Design the floor of a cart's equipment tray. Lengths run back from the inner face of the removable front wall, widths from the centre line. The side walls are 3 mm sheet with inner faces at ±84; each has three slots, 20.2 × 3.2 mm, centred at 29, 99 and 154. An 8 × 8 mm post fills each front corner. A sloping back wall stands on the floor at about 180. The floor carries a 1.8 kg battery, 70 mm long and 101 wide, starting at 0.5, with two insulated terminals, 9 mm wide, that stand 9 mm out of its left side at 10.5; its strap is held by M3 screws from below at 35.5, ±66. Two M3 screws with 5.7 mm heads, higher up at 15, ±54, must be reached from underneath. Use is dry; ten a year.

A flat panel that locates itself in the walls needs no brackets, so it is routed from 3 mm ABS and glued in. It is not laser-cut, because ABS melts at the edge and gives off poisonous fumes. The cutter leaves the inside corners round; those beside the tabs and in the front notches are filed square. Three 20 mm tabs on each side pass through the 3 mm walls and end flush with their outer faces; the slots leave 0.2 mm of play.

The front edge stops 0.2 mm short of the front wall, so that wall comes off freely. The front corners are notched round the posts with 0.2 mm of clearance. At the rear the panel ends at 184 mm, about 3.5 mm past the back wall's foot, so the back wall's lower edge rests on it.

The battery weighs only 18 N and its strap is screwed to the same panel, through 3.4 mm holes. Two 7 mm holes line up with the screws above: driver and screw head both pass, so the tray need not come out to reach them. The battery must come out first: on the left its terminals reach across half the screw head, and its fuse holder hangs in the way, so a steel driver pushed up there would strike them.

CAD program (CadQuery, mm):

```python
"""Tray floor. x runs back from a point 104 mm behind the front wall's inner face; the upper face is at z = 0."""

import cadquery as cq

LEFT, RIGHT = -1, 1
SIDES = (LEFT, RIGHT)
CLEAR = {2: 2.4, 3: 3.4, 4: 4.5, 5: 5.5, 6: 6.6}
RAIL = 15
FRAME_FRONT = -140
FRAME_Y = 84
CROSS_X = (FRAME_FRONT + RAIL / 2, -89)
PANEL = 3
TRAY_FRONT = -107
POST = 8
TAB, TAB_PLAY, FLOOR_TAB_X = 20, 0.2, (-75, -5, 50)
WALL_X = TRAY_FRONT + PANEL  # the front wall is the battery's hatch
POST_X, POST_Y = WALL_X + POST / 2, FRAME_Y - POST / 2
BACK_FOOT_X = 74
DRIVER_HOLE = 7  # under each of the two M3 screws higher up
BATTERY = (70, 101, 90)
BATTERY_PLAY = 0.5
BATTERY_X = WALL_X + BATTERY_PLAY + BATTERY[0] / 2
STRAP_SCREW_Y = 66
FLOOR_SCREWS = [(CROSS_X[1], side * 54) for side in SIDES]


def tabbed(start, end, tabs):
    return (
        cq.Workplane("XY")
        .moveTo((start + end) / 2, 0)
        .rect(end - start, 2 * FRAME_Y)
        .extrude(-PANEL)
        .pushPoints([(x, 0) for x in tabs])
        .rect(TAB, 2 * (FRAME_Y + PANEL))
        .extrude(-PANEL)
    )


floor = (
    tabbed(WALL_X + TAB_PLAY, BACK_FOOT_X + 2 * PANEL, FLOOR_TAB_X)
    .pushPoints([(POST_X, side * POST_Y) for side in SIDES])
    .rect(POST + 2 * TAB_PLAY, POST + 2 * TAB_PLAY)
    .cutBlind(-PANEL)
    .pushPoints([(BATTERY_X, side * STRAP_SCREW_Y) for side in SIDES])
    .hole(CLEAR[3])
    .pushPoints(FLOOR_SCREWS)
    .hole(DRIVER_HOLE)
)

result = floor
```
